A C13 mains connector grips each inlet pin with one of these and joins it to a wire. Datum: the pin's axis, with z from the connector's face to the cord and y towards earth.

- Pin: 2 mm thick in x, 4 mm wide in y, bevelled, reaching z = 12 or 15.
- Three contacts together must hold 10 to 50 N, so 3.3 to 17 N each.
- 13 A continuous, pins up to 70 °C.
- Metal stays at least 4 mm behind the face.
- Chamber: 4.6 mm wide near the front, from y = -2.65 to 1.35 there and from y = -2.8 to 1.5 at z = 22. Above it a round-backed seat, 4.12 mm wide with its crown at y = 3.66 at z = 22, narrows to 3.96 mm at z = 12.6, where it ends and should grip lightly.
- A stopper at z = 19 closes everything below y = 1.5. The way out passes over a tongue 2.76 mm wide with its crown at y = 2.98, which ends at z = 23.5.
- Wire: 1.31 mm² of strands, bare from z = 24.9 to 28.9, centred at y = 2.7.
- 1,500,000 a year.

At this number a progressive die is the natural choice, so the contact is one piece of 0.6 mm strip. Hard-rolled C260 brass serves as both spring and conductor, and tin protects it.

Two leaves, 2.9 mm tall, stand 1.4 mm apart at z = 5.9. The pin spreads each by 0.3 mm. I estimate 7 N a leaf, to be tested, so one contact holds 2 x 7 x 0.4 = 5.6 N. Bending stress is 7 x 7 / (2.9 x 0.6² / 6) = 282 MPa, against a yield of about 460 MPa. A 1.5 mm radius blends each leaf into the box. The lips flare by 25° to catch the pin and end 4.6 mm behind the face.

The folded box runs from z = 12.7 to 19, between the seat's end and the stopper, so it takes push and pull. Only its arched back continues over the tongue as a neck. Behind that, two wings curl into the strands as a B crimp, 3.2 mm wide and 3.4 mm long, which squeezes them to about 1.08 mm².

The model, in CadQuery:

```python
"""Socket contact."""

from math import atan2, cos, radians, sin, sqrt
import cadquery as cq

STRIP, BEND_R = 0.6, 1.1
BOX_W, BOX_TOP, BOX_Z = 2.8, 3, (12.7, 19)  # inside width, inside top, from and to
LEAF_Y, LEAF_BLEND, LEAF_ROOT, LEAF_TOUCH = (-2.5, 0.4), 1.5, 11.1, 5.7
LEAF_GAP = 1.3  # 1.4 between the rounded crests; the 2 mm pin spreads each leaf 0.3, for about 7 N
LIP_L, LIP_ANGLE = 1.1, 25
NECK_Y, NECK_END = 1.5, 23.7
CRIMP_Z = (25.2, 28.6)
CRIMP_W, CRIMP_ROOM, CRIMP_R, CRIMP_DIG, CRIMP_SQUASH = 3.2, 0.6, 0.4, 0.2, 0.02


def leaf_line():
    """The middle of one leaf seen from above, (x, z): box, root, contact point, lip."""
    wall, touch = (BOX_W + STRIP) / 2, (LEAF_GAP + STRIP) / 2
    lip = (touch + LIP_L * sin(radians(LIP_ANGLE)), LEAF_TOUCH - LIP_L * cos(radians(LIP_ANGLE)))
    return [(wall, BOX_Z[0]), (wall, LEAF_ROOT), (touch, LEAF_TOUCH), lip]


def leaf_side(t):
    """The leaf's line moved outward by t, with sharp corners."""
    line = leaf_line()
    lean = atan2(line[2][0] - line[1][0], line[1][1] - line[2][1])
    lip = radians(LIP_ANGLE)
    points = []
    for (x, z), before, after in zip(line, (0, 0, lean, lip), (0, lean, lip, lip)):
        middle, reach = (before + after) / 2, t / cos((after - before) / 2)
        points.append((x + reach * cos(middle), z + reach * sin(middle)))
    return points


def arch(z, t, edge, width=BOX_W, radius=BEND_R):
    """The inside of the contact's folded back, grown by t, down to y = edge, still open there."""
    x, top, r = width / 2 + t, BOX_TOP + t, radius + t
    return (
        cq.Workplane("XY", origin=(0, 0, z))
        .moveTo(-x, edge)
        .lineTo(-x, top - r)
        .tangentArcPoint((-x + r, top), relative=False)
        .lineTo(x - r, top)
        .tangentArcPoint((x, top - r), relative=False)
        .lineTo(x, edge)
    )


def channel(z0, z1, edge):
    inside = arch(z0, 0, edge).close().extrude(z1 - z0)
    return arch(z0, STRIP, edge).close().extrude(z1 - z0).cut(inside)


def open_contact(end):
    """Two leaves on a folded box, whose back runs on to end as the neck."""
    fold = BOX_TOP - BEND_R
    outer, inner = leaf_side(STRIP / 2), leaf_side(-STRIP / 2)

    def corner(point):
        return cq.selectors.NearestToPointSelector((point[0], (fold + LEAF_Y[0]) / 2, point[1]))

    leaf = (
        cq.Workplane("XZ", origin=(0, fold, 0))
        .polyline(outer + inner[::-1])
        .close()
        .extrude(fold - LEAF_Y[0])
        .edges(corner(inner[1]) + corner(outer[2]))
        .fillet(BEND_R)
        .edges(corner(outer[1]) + corner(inner[2]))
        .fillet(BEND_R + STRIP)
    )
    # the leaves blend into the box below its fold
    blend = (
        cq.Workplane("XY")
        .box(2 * BOX_W, 2 * BOX_TOP, BOX_Z[0], centered=(True, False, False))
        .translate((0, LEAF_Y[1], 0))
        .edges("|X")
        .fillet(LEAF_BLEND)
    )
    leaf = leaf.cut(blend)
    return (
        channel(*BOX_Z, LEAF_Y[0])
        .union(leaf)
        .union(leaf.mirror("YZ"))
        .union(channel(BOX_Z[1], end, NECK_Y))
    )


def crimp_outline():
    """The closed crimp's outside: a floor, and the two curls of the wings."""
    width, curl_y = CRIMP_W - 2 * STRIP, BOX_TOP - CRIMP_ROOM
    radius = CRIMP_W / 4 + CRIMP_SQUASH
    curl_x = CRIMP_W / 2 - radius
    return (
        arch(CRIMP_Z[0], STRIP, curl_y, width, CRIMP_R)
        .threePointArc((curl_x, curl_y - radius), (0, curl_y - sqrt(radius**2 - curl_x**2)))
        .threePointArc((-curl_x, curl_y - radius), (-CRIMP_W / 2, curl_y))
        .close()
    )


def crimp_room():
    """What the strands fill; the wings meet in the middle and dig into them."""
    width, curl_y = CRIMP_W - 2 * STRIP, BOX_TOP - CRIMP_ROOM
    radius = CRIMP_W / 4 - STRIP + CRIMP_SQUASH
    curl_x = width / 2 - radius
    dig_x, dig_y, dig_r = STRIP - 2 * CRIMP_SQUASH, curl_y + CRIMP_DIG, CRIMP_DIG - CRIMP_SQUASH
    return (
        arch(CRIMP_Z[0], 0, curl_y, width, CRIMP_R)
        .threePointArc((curl_x, curl_y - radius), (dig_x, curl_y))
        .lineTo(dig_x, dig_y - dig_r)
        .tangentArcPoint((dig_x - dig_r, dig_y), relative=False)
        .lineTo(-dig_x + dig_r, dig_y)
        .tangentArcPoint((-dig_x, dig_y - dig_r), relative=False)
        .lineTo(-dig_x, curl_y)
        .threePointArc((-curl_x, curl_y - radius), (-width / 2, curl_y))
        .close()
    )


def run_out(t):
    """The inside of the neck's run-out to the crimp, grown by t."""
    ends = (
        arch(NECK_END, t, NECK_Y).close(),
        arch(CRIMP_Z[0], t, NECK_Y, CRIMP_W - 2 * STRIP, CRIMP_R).close(),
    )
    return cq.Workplane(obj=cq.Solid.makeLoft([end.val() for end in ends]))


def crimped_tail():
    """The neck's run-out and the closed crimp, without the room for the strands."""
    length = CRIMP_Z[1] - CRIMP_Z[0]
    crimp = crimp_outline().extrude(length).cut(crimp_room().extrude(length))
    return run_out(STRIP).cut(run_out(0)).union(crimp)


result = open_contact(NECK_END).union(crimped_tail())
```
